- The outer side of a conveyor's V-belt guard, which people pass while the belts run.
- Datum: tail end of the boom's chord, at its underside; y up the boom, z square to it.
- Drum pulley: 320.5 mm over its rim, axis at z 139. It is set between y 229 and y 189 as the belts stretch.
- Small pulley: 100.5 mm over its rim, axis at z 128, set between y 868 and 898.
- Both pulleys end 428 mm from the boom's middle; this part's inner side is at 438.5 mm.
- Rim: strips of 1.5 mm sheet, standing behind this part's edge.
- A rectangular tube, 50 x 150 mm outside with 2 mm walls, stands behind it, centred at (490, 145). A spanner goes through to a belt-tension screw.
- Knocks, dust, light rain.
- 300 a year.

The outline follows the two pulleys and the belts between them, as a larger guard would only add sheet and catch more knocks. Its nose has a radius of 186 mm about (206, 150), and the body tapers to a 100 mm high end at y 965.

The pulleys' travel decides these sizes. With the drum pulley at y 189, about 4 mm remains inside the rim at the nose. With the small pulley at y 898, about 4 mm remains under the upper strip.

The face is flat, 1.5 mm DC01, laser-cut in one piece. That suits 300 a year and welds well to a rim of the same thickness. It covers the ends of the rim strips, so its edge is the guard's outside.

The only opening is 46 x 146 mm, the bore of the spanner tube. The tube's end then butts on the sheet behind and is welded there. A spanner can go in, but nobody can reach the belts through the hole.

The part in CadQuery (millimetres):

```python
"""Left guard face. Here x runs up the boom (the brief's y), y is the brief's z, and z points toward the boom from the outer side."""

import math
import cadquery as cq

GUARD_T = 1.5
LEFT_GUARD = ((206, 150), 186, (108, 154, 268), (965, 72), (965, 172))
TUNNEL_W, TUNNEL_H, TUNNEL_T, TUNNEL_AT = 50, 150, 2, (490, 145)


def sin(angle):
    return math.sin(math.radians(angle))


def cos(angle):
    return math.cos(math.radians(angle))


def polar(centre, radius, angle):
    return (centre[0] + radius * cos(angle), centre[1] + radius * sin(angle))


def guard_face(guard):
    centre, radius, (first, middle, last), lower, upper = guard
    return (
        cq.Workplane("XY")
        .moveTo(*polar(centre, radius, first))
        .threePointArc(polar(centre, radius, middle), polar(centre, radius, last))
        .lineTo(*lower)
        .lineTo(*upper)
        .close()
        .extrude(GUARD_T)
        .edges("|Z and >X")
        .fillet(2 * GUARD_T)
    )


def tunnel_mouth():
    return (
        cq.Workplane("XY")
        .center(*TUNNEL_AT)
        .rect(TUNNEL_W - 2 * TUNNEL_T, TUNNEL_H - 2 * TUNNEL_T)
        .extrude(GUARD_T)
        .edges("|Z")
        .fillet(TUNNEL_T)
    )


result = guard_face(LEFT_GUARD).cut(tunnel_mouth())
```
